Design the piece that fills the 2.5 mm gap between a corkscrew's two side plates and snaps its worm and its blade into place. 50,000 a year.

From the lever pin, x to the tail and y to the back: a 4.05 mm bush at (0, 0) and a 2.55 mm pin at (50, 8) hold it. The worm's tang turns on (22, -2). It is 5.5 mm wide with 1 mm corners, and when shut points to the tail, 4.8 degrees down. Press on it from above. The worm's coil, 8.6 mm across and in line with the tang, then rests against the piece's lower edge. The blade's tang turns on (98, -3), with flats 2.6 mm from its pin. Press on it from below. The shut blade fills the back of the handle from x = 62 to its pin. A 3 mm post stands at (104.5, -4.7).

Turning lifts the contact by about 0.7 mm at the worm and 0.9 mm at the blade. Each should stay shut against 2 N at 50 mm and 3 N at 36 mm, for 10,000 openings, in wet use.

One plate does both jobs. Its 2.5 mm body is the spacer, and two arms reach from it to the tangs. A slot frees the front arm; a well for the blade frees the rear one. The arms are ground to 2.4 mm, so that they slide between the plates. The rear one tapers from its root to spread the bending; the front one is about 3 mm deep over nearly its whole length, so it bends hardest near its root.

As blanked, the arms reach 0.75 mm into the worm's tang and 0.9 mm into the blade's. That is the preload. The rear arm is set back by its share, so the fitted blade presses it out flush with the plates.

The material is 420 stainless at about 48 HRC. The 2.6 mm hole is drilled, since a punch would be hardly thicker than the plate.

With the lift added, the arms bend about 1.5 and 1.8 mm. I estimate nearly 0.5% strain in the rear arm. The front one, 32 mm long, would reach 3 × 3 × 1.5 / (2 × 32²) = 0.66% if its depth were quite even; its slightly deeper root brings that to about 0.6%. Both are close to the limit, so samples must be cycled and checked for set, the front arm above all.

CAD program (CadQuery, mm):

```python
"""Backspring."""

import math
import cadquery as cq

SPRING_T = 2.5
ARM_T = 2.4  # the spring's arms are ground thinner than the spacer, to run free
WORM_AT = (22, -2)
FRONT_AT = (50, 8)
BLADE_AT = (98, -3)
BUSH_HOLE = 4.1
PIN_HOLE = 2.6
NOSE = [(10, 1.5, 10), (4.4, 0.2, 3), (1.8, -4, 3), (-6, -4, 4), (-6, 5.5, 8)]
BACK = [(5.5, 12, 47), (27, 16.5, 90), (53, 14.3, 60), (80, 8.4, 25), (92.3, 8.4, 0), (103, 2.4, 65), (113.8, -8.8, 0)]
BELLY = [(112.9, -10.9, 0), (94.7, -7.9, 26), (77, 1.5, 48), (48.5, -0.2, 33)]
TIP_R = 0.8  # the tail's corner
WORM_SHUT = -4.8
TANG_W = 5.5
BLADE_SHUT = 168
BLADE_FLAT = 2.6
WORM_PRELOAD, BLADE_PRELOAD = 0.75, 0.9
WORM_BIAS = 5  # degrees by which the front arm would turn the worm past shut
ARM_ZONE = [(17, -12), (115, 5.5)]  # where it is ground
REAR_BEND = (68, 2)  # the point that the rear arm swings about as it bends


def turned(at, angle, corners):
    """Corners turned about the origin and moved to a pin."""
    c, s = math.cos(math.radians(angle)), math.sin(math.radians(angle))
    return [(at[0] + c * x - s * y, at[1] + s * x + c * y, *r) for x, y, *r in corners]


def unloaded(corners):
    """Corners of the rear arm as they lie before the blade presses it out flush with the plates."""
    x0, y0 = REAR_BEND
    return turned(REAR_BEND, math.degrees(BLADE_PRELOAD / (BLADE_AT[0] - x0)), [(x - x0, y - y0, r) for x, y, r in corners])


def blunt(corners):
    return [(x, y, r or TIP_R) for x, y, r in corners]


def outline(corners):
    """Closed wire through the corners (x, y, radius), each one rounded."""
    arcs = []
    for i, (x, y, r) in enumerate(corners):
        corner = cq.Vector(x, y)
        back = (cq.Vector(*corners[i - 1][:2]) - corner).normalized()
        ahead = (cq.Vector(*corners[(i + 1) % len(corners)][:2]) - corner).normalized()
        half = back.getAngle(ahead) / 2
        reach = r / math.tan(half)
        middle = corner + (back + ahead).normalized() * (r / math.sin(half) - r)
        arcs.append([(p.x, p.y) for p in (corner + back * reach, middle, corner + ahead * reach)])

    wire = cq.Workplane("XY").moveTo(*arcs[-1][2])
    for start, middle, end in arcs:
        wire = wire.lineTo(*start).threePointArc(middle, end)
    return wire.close()


WORM_SEAT = turned(WORM_AT, WORM_SHUT + WORM_BIAS, [(-3.5, TANG_W / 2 - WORM_PRELOAD, 1.2), (4, TANG_W / 2 - WORM_PRELOAD, 10)])
BLADE_SEAT = turned(BLADE_AT, BLADE_SHUT, [(4, BLADE_FLAT, 5), (-3.5, BLADE_FLAT, 3)])
BLADE_WELL = [(62, 12.3, 1.2), (58.5, 5.2, 3)]
REAR_ARM = [(77.5, 5.3, 45), *BLADE_SEAT, (104, -7.5, 3), (111.5, -8.5, 1), (113.3, -9.7, 0.5), *blunt(BELLY[:3])]
ARM_SLOT = [(18.5, 3.2, 1.2), (26, 3, 20), (36, 4.9, 22), (47.5, 2.8, 14), (54.5, 3.8, 1.3), (54, 6.6, 1.3), (48.5, 5.5, 8), (36, 8, 20),
            (14, 8, 3), (13.2, -0.2, 0.8)]
BACKSPRING = [(9.3, 1.35, 9), *NOSE[1:], *BACK[:3], *BLADE_WELL, *unloaded(REAR_ARM), BELLY[3], (36, 1.9, 20), *WORM_SEAT[::-1], *ARM_SLOT]

spring = (
    outline(BACKSPRING)
    .moveTo(0, 0).circle(BUSH_HOLE / 2)
    .moveTo(*FRONT_AT).circle(PIN_HOLE / 2)
    .extrude(SPRING_T)
)
(x0, y0), (x1, y1) = ARM_ZONE
ground = (
    cq.Workplane("XY")
    .pushPoints([(x0, y0, 0), (x0, y0, SPRING_T)])
    .box(x1 - x0, y1 - y0, SPRING_T - ARM_T, centered=(False, False, True))
)

result = spring.cut(ground)
```
